A motor's power socket needs a sealed, earthed stand on top of the housing, with room inside to solder four leads and stow 75 mm of each. Taking the stand's centre on the housing's top face as datum, with y along the shaft, there are M4 threads at x ±13.2, y ±6; the stand must leave open a 12 mm grommet at y 9, an earth screw at x -4.5, y -2, and a set screw at y -13.5. The top face is flat for 43 mm across. The socket has a 40 mm square flange, M3 screws on a 31.75 mm square and a 26 mm tail that hangs 9 mm down; it may sit up to 50 mm high. Sheet rubber 1.5 mm thick seals both joints against coolant mist, and 20,000 are wanted a year.

If screws clamped through rubber, the joints would loosen as it creeps, and earth would be lost. So metal meets metal at both ends: a bare land 34 mm square stands 1.2 mm proud of the foot, and four bare 5.6 mm stops stand as much above the rim. The 1.5 mm rubber around them is squeezed by a fifth.

The hollow shape with its floor is an A380 die casting. Milling finishes the land, gasket face and stops.

At 30 mm high it leaves about 17 mm between floor and solder cups for the loops of lead. Four M4 screws go down through the 4 mm floor, inside the seal, so they need no washers of their own. A 19 x 31 mm opening clears grommet and earth screw, and leaves the set screw within reach of its key.

The M3 threads run down corner posts. These are cored from both ends to avoid thick metal, and the holes stay blind.

The model, in build123d:

```python
"""Pedestal."""

from math import cos, radians, sin, tan
from build123d import *

STOCK = 0.5  # on the machined faces of die castings
DRAFT, CORE_DRAFT = 1, 3
CLEAR = {3: 3.4, 4: 4.5, 5: 5.5}
PITCH = {2: 0.4, 3: 0.5, 4: 0.7, 5: 0.8, 6: 1}
SOCKET_HOLES = 31.75
GASKET_GAP = 1.2  # the 1.5 mm rubber is squeezed a fifth, down to the pedestal's land and stops
PEDESTAL_W, PEDESTAL_H, PEDESTAL_R, PEDESTAL_EDGE, WINDOW_W, POST_R = 41.5, 28.8, 3, 0.6, 35, 5
LAND_W = 34
LAND_R = 10
FLOOR_T, FLOOR_OPENING, FLOOR_SPOT = 4, (19, 31), (13.2, 6)  # four M4 inside hold the pedestal down
STOP_D = 5.6
STOP_THREAD = 9.5
STOP_DRILL = 11.5
POST_CORE, STOP_CORE = 14, 7  # depths of the die's pins under and in each stop
STOP_TOP = PEDESTAL_H + GASKET_GAP
BASE = (Align.CENTER, Align.CENTER, Align.MIN)
TOP = (Align.CENTER, Align.CENTER, Align.MAX)


def polar(r, angle):
    return (r * cos(radians(angle)), r * sin(radians(angle)))


def turned(point, angle):
    c, s = polar(1, angle)
    return (point[0] * c - point[1] * s, point[0] * s + point[1] * c)


SOCKET_SPOTS = [turned((SOCKET_HOLES / 2, SOCKET_HOLES / 2), 90 * k) for k in range(4)]
FLOOR_SPOTS = [(sx * FLOOR_SPOT[0], sy * FLOOR_SPOT[1]) for sx, sy in ((1, 1), (-1, 1), (-1, -1), (1, -1))]


def outline(corners, plane=Plane.XY):
    """A closed sketch through (x, y) or (x, y, corner radius)."""
    with BuildSketch(plane) as sketch:
        with BuildLine():
            Polyline([c[:2] for c in corners], close=True)
        make_face()
        for radius in sorted({c[2] for c in corners if len(c) > 2}):
            spots = [Vector(c[:2]) for c in corners if c[2:] == (radius,)]
            fillet([v for v in sketch.vertices() if any((Vector(v) - s).length < 1e-4 for s in spots)], radius)
    return sketch.sketch


def half_section(corners):
    """The (radius, z) section of a round piece."""
    return outline(corners, Plane.XZ)


def drafted(sketch, plane, height, angle):
    """A sketch on the plane, drawn along its normal and narrowing by the draft angle."""
    with BuildPart() as prism:
        extrude(plane * sketch, height, dir=plane.z_dir)
        draft([f for f in prism.faces() if abs(f.normal_at().dot(plane.z_dir)) < 0.5], plane, angle)
    return prism.part


def tapped_hole(d, thread, drill):
    """What tap and drill take out under z = 0."""
    core = (d - PITCH[d]) / 2
    with BuildPart() as hole:
        revolve(half_section([(0, 0), (d / 2, 0), (d / 2, -thread), (core, -thread), (core, -drill),
                              (0, -drill - core * tan(radians(20)))]), Axis.Z)
    return hole.part


def window_corners(w, h, post_r=POST_R):
    """The lead window under a socket, which passes between four screw posts."""
    post = SOCKET_HOLES / 2 - post_r
    quarter = [(w / 2, post, 1.5), (post, post, min(post_r, h / 2 - post - 1.6)), (post, h / 2, 1.5)]
    return [(sx * x, sy * y, r) for sx, sy in ((1, 1), (-1, 1), (-1, -1), (1, -1)) for x, y, r in quarter[::sx * sy]]


def pedestal_casting():
    rim, top = Plane.XY.offset(GASKET_GAP - STOCK), Plane.XY.offset(PEDESTAL_H)
    room = drafted(outline(window_corners(WINDOW_W + 1, WINDOW_W + 1)), -top, PEDESTAL_H - FLOOR_T, 1.5)
    room = room.fillet(PEDESTAL_EDGE, room.faces().sort_by(Axis.Z)[0].edges())
    with BuildPart() as casting:
        with BuildSketch(rim):
            RectangleRounded(PEDESTAL_W + 0.5, PEDESTAL_W + 0.5, PEDESTAL_R)
        extrude(amount=PEDESTAL_H - GASKET_GAP + STOCK, taper=DRAFT)
        fillet(casting.faces().sort_by(Axis.Z)[-1].edges(), PEDESTAL_EDGE)
        # Room for the leads' slack, and a floor that is open over grommet, earth screw and set screw
        add(room, mode=Mode.SUBTRACT)
        with BuildSketch(rim):
            RectangleRounded(LAND_W + 2 * STOCK, LAND_W + 2 * STOCK, LAND_R + STOCK)
        extrude(amount=-GASKET_GAP, taper=CORE_DRAFT)
        with BuildSketch(Plane.XY.offset(FLOOR_T)):
            RectangleRounded(*FLOOR_OPENING, PEDESTAL_R)
        extrude(amount=-FLOOR_T - STOCK, taper=CORE_DRAFT, mode=Mode.SUBTRACT)
        with Locations([(x, y, -STOCK) for x, y in FLOOR_SPOTS]):
            Cone(CLEAR[4] / 2, CLEAR[4] / 2 + 0.2, FLOOR_T + STOCK, align=BASE, mode=Mode.SUBTRACT)
        # The socket's stops, on posts that carry the gasket all round them and are cored from both ends
        with Locations([(x, y, PEDESTAL_H) for x, y in SOCKET_SPOTS]):
            Cone(STOP_D / 2, STOP_D / 2 - 0.1, GASKET_GAP + STOCK, align=BASE)
        with Locations([(x, y, GASKET_GAP - STOCK) for x, y in SOCKET_SPOTS]):
            Cone(1.9, 1.3, POST_CORE, align=BASE, mode=Mode.SUBTRACT)
        with Locations([(x, y, STOP_TOP + STOCK) for x, y in SOCKET_SPOTS]):
            Cone(0.8, 1.2, STOP_CORE, align=TOP, mode=Mode.SUBTRACT)
    return casting.part


casting, socket_hole = pedestal_casting(), tapped_hole(3, STOP_THREAD, STOP_DRILL)
with BuildPart() as pedestal:
    with Locations((0, 0, GASKET_GAP)):
        Box(2 * PEDESTAL_W, 2 * PEDESTAL_W, STOP_TOP - GASKET_GAP, align=BASE)
    with BuildSketch():
        RectangleRounded(LAND_W, LAND_W, LAND_R)
    extrude(amount=GASKET_GAP)
    add(casting, mode=Mode.INTERSECT)
    with Locations([(x, y, STOP_TOP) for x, y in SOCKET_SPOTS]):
        add(socket_hole, mode=Mode.SUBTRACT)

result = pedestal.part
```
